Each leg of a cargo drone hangs from the frame by one fitting. In flight the legs also carry the batteries and the slung load.

- Datum: the frame plate's underside. The leg's axis passes through it midway between the plate's four holes and leans outward, toward +x, 20° from the vertical.
- Plate: four 5.5 mm holes at (±25, ±22), screws from above.
- Leg: carbon tube, Ø35 with 1.5 mm wall. Its end lies 16 mm down the axis, with a 4.1 mm cross hole, along y, 32 mm down.
- The next fitting on the leg starts 131 mm down.
- Pull along the leg: 1.6 kN, and it pushes at each landing.
- A broken leg must be replaceable.
- Outdoors, mud and rain; 240 a year.

A flat flange and a leaning sleeve would waste much of a milled block. As an investment casting in A356 they come near to shape, with little left to machine beyond the flange's face, the bore and the holes.

The flange is 64 × 58 × 8 mm, thick enough for full M5 threads. The sleeve has a 3.5 mm wall and holds 60 mm of the leg in a 35.1 mm bore. At its top the bore narrows to 31 mm, so landing loads push on the tube's end.

The pull goes through one M4 bolt across sleeve and leg, in 10 mm bosses. In double shear, 1.6 kN gives about 90 MPa. Below it the sleeve is slit, and two M4 pinch screws take up the play. Nothing is bonded, so the leg comes out, as long as corrosion doesn't seize it: wet carbon fibre attacks bare aluminium. The machined casting therefore needs a conversion coat, bore included, and the leg must go in greased; the bolt, not friction, carries the pull.

The model, in CadQuery:

```python
"""Leg socket."""

import math
import cadquery as cq

LEAD_IN = 0.5
SLIT = 4
LEG_D = 35
GEAR_PLAY = 0.1
LEG_LEAN = 20
TEE_WALL = 3.5
EAR_HALF = 10
EAR_OUT = 6
EAR_R = 6
BOLT_HALF, BOLT_BOSS, BOLT_HOLE = 22, 10, 4.1                                     # a through bolt places the leg, and carries its pull
LEG_FLANGE, LEG_SEAT, LEG_SOCKET_L, LEG_BOLT = (64, 58, 8), 16, 76, 32
LEG_SCREWS = [(x, y) for x in (-25, 25) for y in (-22, 22)]
CLEAR = {3: 3.4, 4: 4.5, 5: 5.5, 6: 6.6}


def sin(a):
    return math.sin(math.radians(a))


def cos(a):
    return math.cos(math.radians(a))


SLEEVE_R = LEG_D / 2 + TEE_WALL
LEG_SIDE = cq.Plane((0, 0, 0), (cos(LEG_LEAN), 0, sin(LEG_LEAN)), (0, 1, 0))      # x outward, y down the leg
LEG_AXIS = cq.Plane((0, 0, 0), LEG_SIDE.xDir, LEG_SIDE.yDir)                      # z down the leg, x outward
LEG_EARS = [(SLEEVE_R + EAR_OUT, z) for z in (LEG_SOCKET_L - 28, LEG_SOCKET_L - 8)]
LEG_SLIT = (LEG_SOCKET_L - 38, LEG_SOCKET_L + SLIT)


def leg_socket_body():
    sleeve = cq.Workplane(LEG_AXIS).workplane(offset=-10).circle(SLEEVE_R).extrude(LEG_SOCKET_L + 10)
    above = cq.Workplane("XY").box(100, 100, 50, centered=(True, True, False))
    flange = (
        cq.Workplane("XY")
        .rect(*LEG_FLANGE[:2])
        .extrude(-LEG_FLANGE[2])
        .edges("|Z")
        .fillet(7)
        .faces(">Z")
        .workplane(origin=(0, 0, 0))
        .pushPoints(LEG_SCREWS)
        .hole(5)
    )
    body = sleeve.cut(above).union(flange)
    for x, z in LEG_EARS:
        ear = (
            cq.Workplane(LEG_SIDE)
            .moveTo(x - 14, z - EAR_R)
            .lineTo(x, z - EAR_R)
            .threePointArc((x + EAR_R, z), (x, z + EAR_R))
            .lineTo(x - 14, z + EAR_R)
            .close()
            .extrude(EAR_HALF, both=True)
        )
        body = body.union(ear)
    boss = cq.Workplane(LEG_SIDE).center(0, LEG_BOLT).circle(BOLT_BOSS / 2).extrude(BOLT_HALF, both=True)
    return body.union(boss)


def leg_socket_core(past=1):
    """The stepped bore of the leg, with the chamfer of its mouth."""
    r = (LEG_D + GEAR_PLAY) / 2
    return (
        cq.Workplane(LEG_SIDE)
        .polyline([
            (0, -8),
            (LEG_D / 2 - 2, -8),
            (LEG_D / 2 - 2, LEG_SEAT),
            (r, LEG_SEAT),
            (r, LEG_SOCKET_L - LEAD_IN),
            (r + LEAD_IN, LEG_SOCKET_L),
            (r + LEAD_IN, LEG_SOCKET_L + past),
            (0, LEG_SOCKET_L + past),
        ])
        .close()
        .revolve(360, (0, 0), (0, 1))
    )


def pinch_slit(tube, start, end):
    """The slit of the sleeve, on the side of its ears."""
    return (
        cq.Workplane(cq.Plane((0, 0, 0), LEG_SIDE.yDir, LEG_SIDE.xDir))
        .workplane(offset=tube / 2 - 1)
        .center((start + end) / 2, 0)
        .slot2D(end - start, SLIT)
        .extrude(20)
    )


ear_clearance = cq.Workplane(LEG_SIDE).pushPoints(LEG_EARS).circle(CLEAR[4] / 2).extrude(EAR_HALF)
ear_thread = cq.Workplane(LEG_SIDE).pushPoints(LEG_EARS).circle(4 / 2).extrude(-EAR_HALF)
socket_bolt = cq.Workplane(LEG_SIDE).center(0, LEG_BOLT).circle(BOLT_HOLE / 2).extrude(BOLT_HALF + 0.5, both=True)

result = (
    leg_socket_body()
    .cut(leg_socket_core())
    .cut(pinch_slit(LEG_D, *LEG_SLIT))
    .cut(ear_clearance)
    .cut(ear_thread)
    .cut(socket_bolt)
)
```
